Background: a shelf stands over the deck of a warehouse robot. At one end, two slim uprights carry it, and a screen's cable has to run down inside one of them.

What each upright must do:
1. Stand in a 28.5 mm hole in the deck's 6 mm plate, reaching its underside. A foot plate is welded round it on top of the deck.
2. Meet the underside of a flat steel plate, 592 mm above the deck plate's underside, and be welded there, centred under a 22 mm hole in that plate through which the cable comes.
3. On one of the two, take a 25 mm square brace, welded on with its middle 451 mm above the deck's top.
4. Let a cable through with its 18 mm plug already fitted.
5. Carry 500 N downward, and up to 47 N m of bending at the foot when someone leans on the screen above.

400 a year, indoors, painted or coated black with the shelf frame.

The cable settles the form: a round tube, open from end to end. At 28 mm outside it fits the deck's hole with 0.5 mm of play, and the lower end acts as a pilot when the shelf frame is set down. A 2 mm wall leaves a 24 mm bore, so the 18 mm plug drops through freely.

The bending governs. With a section modulus of 990 mm³, 47 N m makes about 48 MPa at the foot. The 500 N downward adds 3 MPa. Mild steel S235 is strong enough and welds well to foot, plate and brace.

Both posts are the same plain tube, sawn square to 592 mm. The brace is shaped to fit round the post, so the post itself needs no hole or notch.

The model, in CadQuery:

```python
"""Post. Its lower end stands in the deck plate as a pilot; the screen's cable runs inside."""

import cadquery as cq

PAD = 8
DECK_Z = 346
POST_D = 28
POST_WALL = 2
SHELF_TOP = 975
SHELF_WALL = 4
SPINE = 25
SPINE_Z = SHELF_TOP - SHELF_WALL - SPINE
HEAD_Z = SPINE_Z - PAD

result = (
    cq.Workplane("XY")
    .circle(POST_D / 2)
    .circle(POST_D / 2 - POST_WALL)
    .extrude(HEAD_Z - DECK_Z)
)
```
